Needed: the part at each end of a magnet rotor from which metal can be drilled away to balance it.
- Shaft 18 h6; the part is glued on.
- It lies against the core's end, where the magnets reach out to 29.4 mm diameter. At the rear a 21 mm shaft collar backs it.
- A 0.3 mm glass bandage is wound over the magnets and carried on over this part.
- The stator's bore is 31 mm.
- It must not short-circuit the magnets' flux at their ends.
- Up to 4,000 rpm, at more than 100 °C.
- Two per rotor, 4,000 a year.

Mild steel at the magnets' ends would lead flux from pole to pole. I take austenitic stainless steel 303, which is practically non-magnetic, dense and easy to turn and drill.

The outside is 29.4 mm, level with the magnets, so the bandage runs on without a step. Chamfers of 0.3 mm break its edges. With the bandage the rotor measures 30 mm and keeps 0.5 mm from the stator.

The 18.03 mm bore leaves room for glue. Between the shaft's collar and the rim there is a 4.2 mm wide ring to drill. At 3 mm thickness, a hole 3 mm across and 2 mm deep in the middle of that ring removes 0.11 g at 12.6 mm radius, or 1.4 g mm, without breaking through to the magnets. Both faces are alike, so the plate fits either end.

CAD program (build123d, mm):

```python
"""Balancing plate."""

from build123d import *

STATOR_BORE = 31
AIR_GAP, BANDAGE_T = 0.5, 0.3
MAGNET_D = STATOR_BORE - 2 * (AIR_GAP + BANDAGE_T)
CORE_BORE = 18
GLUE = 0.03
BALANCER_T = 3


def half_section(outside, inside=None):
    inside = inside or [(0, outside[0][1]), (0, outside[-1][1])]
    with BuildSketch(Plane.XZ) as section:
        with BuildLine():
            Polyline(*[(d / 2, z) for d, z in outside + inside[::-1]], close=True)
        make_face()
    return section.sketch


BALANCER_OUTSIDE = [(MAGNET_D - 0.6, 0), (MAGNET_D, 0.3), (MAGNET_D, BALANCER_T - 0.3), (MAGNET_D - 0.6, BALANCER_T)]
BALANCER_INSIDE = [(CORE_BORE + 0.6, 0), (CORE_BORE + GLUE, 0.3), (CORE_BORE + GLUE, BALANCER_T - 0.3), (CORE_BORE + 0.6, BALANCER_T)]

with BuildPart() as plate:
    revolve(half_section(BALANCER_OUTSIDE, BALANCER_INSIDE), Axis.Z)

result = plate.part
```
